- Lifts a small dust cup out of a floor robot by its lid, then folds flat again.
- Pull: about 2 N, with full cup and sticking gasket.
- x across, y forward, z up from the floor, in mm.
- It lies in a U-shaped trough in the lid: 74 wide outside, 49 inside, from y −32.4 to 0.5, the cross part behind y −19.9. Outer corners have radius 15. The floor is at z 56.5, the lid's top at z 61; forward of y −9.3 the floor drops to z 54.6.
- Pivot holes: 2.6 across, axis y −5.7, z 58.7, from the trough's sides at x ±37 out to ±40. They are open upward as far as x ±38.1 and roofed beyond.
- A finger reaches the rear edge through a scoop. Swing: 140°.
- Visible and coloured, dry room, 200,000 a year.

Two newtons are nothing for a plastic bar, so grip and assembly decide the shape. It is a U, 70 mm wide with a bar of 8.5 mm, which leaves 2 mm to the trough along its sides and 3 mm at its tips. Its top lies level with the lid.

The pins are part of the moulding: 2.4 mm across, with chamfered tips at x 39.4. The roofs begin at 38.1, so each leg is squeezed in by 1.3 mm, the pins drop into their open notches and spring out under the roofs. That needs no separate axle.

Where a pin spans the gap to the trough's side it is an oblong, 4 mm high. This stiffens it, and leaves only about 0.15 mm of side play.

ABS takes the squeeze and matches the other coloured shells. A groove 1.5 mm deep in the underside leaves walls of 3 mm, so that the top doesn't sink. The mould parts on the axis of the pins, which therefore need no slides.

CAD program (build123d, mm):

```python
"""Handle."""

from build123d import *

CUT, KEEP = Mode.SUBTRACT, Mode.INTERSECT
SIDES = (-1, 1)
LID_TOP = 61
HANDLE_W, HANDLE_BAR, HANDLE_TIP, HANDLE_BACK, HANDLE_R, HANDLE_Z = 70, 8.5, -2.5, -30.4, 13, 56.5
PIVOT_Y = -5.7
PIVOT_Z = 58.7
PIVOT_D = 2.4
PIVOT_X = 39.4
TROUGH_GAP = 2
HANDLE_WALL = 3


def cross_rounds(x0, x1, y, z, d, mode=Mode.ADD):
    """A pin or hole along x on both sides, from x0 to x1."""
    with Locations(*[(s * (x0 + x1) / 2, y, z) for s in SIDES]):
        Cylinder(d / 2, x1 - x0, rotation=(0, 90, 0), mode=mode)


def handle_outline(z, grow, tip=HANDLE_TIP, only_from=None):
    """The U of the handle; only_from keeps just its two tips."""
    with BuildSketch(Plane.XY.offset(z)) as plan:
        with Locations((0, HANDLE_BACK - grow)):
            Rectangle(HANDLE_W + 2 * grow, tip + 2 * grow - HANDLE_BACK, align=(Align.CENTER, Align.MIN))
        fillet(plan.vertices().group_by(Axis.Y)[0], HANDLE_R + grow)
        with Locations((0, HANDLE_BACK + HANDLE_BAR + grow)):
            RectangleRounded(HANDLE_W - 2 * (HANDLE_BAR + grow), HANDLE_W, HANDLE_R - HANDLE_BAR - grow, align=(Align.CENTER, Align.MIN), mode=CUT)
        fillet(plan.vertices().group_by(Axis.Y)[-1], max(1.2 + grow, 0.5))
        if only_from:
            with Locations((0, only_from)):
                Rectangle(2 * HANDLE_W, HANDLE_W, align=(Align.CENTER, Align.MIN), mode=KEEP)
    return plan.sketch


with BuildPart() as handle:
    extrude(handle_outline(PIVOT_Z, 0), LID_TOP - PIVOT_Z, taper=1)
    fillet(handle.edges().group_by(Axis.Z)[-1], 0.6)
    extrude(handle_outline(HANDLE_Z, 0), PIVOT_Z - HANDLE_Z)
    extrude(handle_outline(HANDLE_Z, -HANDLE_WALL), LID_TOP - HANDLE_WALL - HANDLE_Z, taper=1, mode=CUT)
    # The pivots are oblong where they span the trough, which stiffens them and limits the side play
    with BuildSketch(Plane.YZ.offset(HANDLE_W / 2 - 0.5)):
        with Locations((PIVOT_Y, PIVOT_Z)):
            SlotOverall(4, PIVOT_D + 0.1, rotation=90)
    mirror(extrude(amount=TROUGH_GAP + 0.35), Plane.YZ)
    cross_rounds(HANDLE_W / 2 - 0.5, PIVOT_X, PIVOT_Y, PIVOT_Z, PIVOT_D)
    ends = handle.edges().filter_by(GeomType.CIRCLE).group_by(Axis.X)
    chamfer(ends[0] + ends[-1], 0.3)

result = handle.part
```
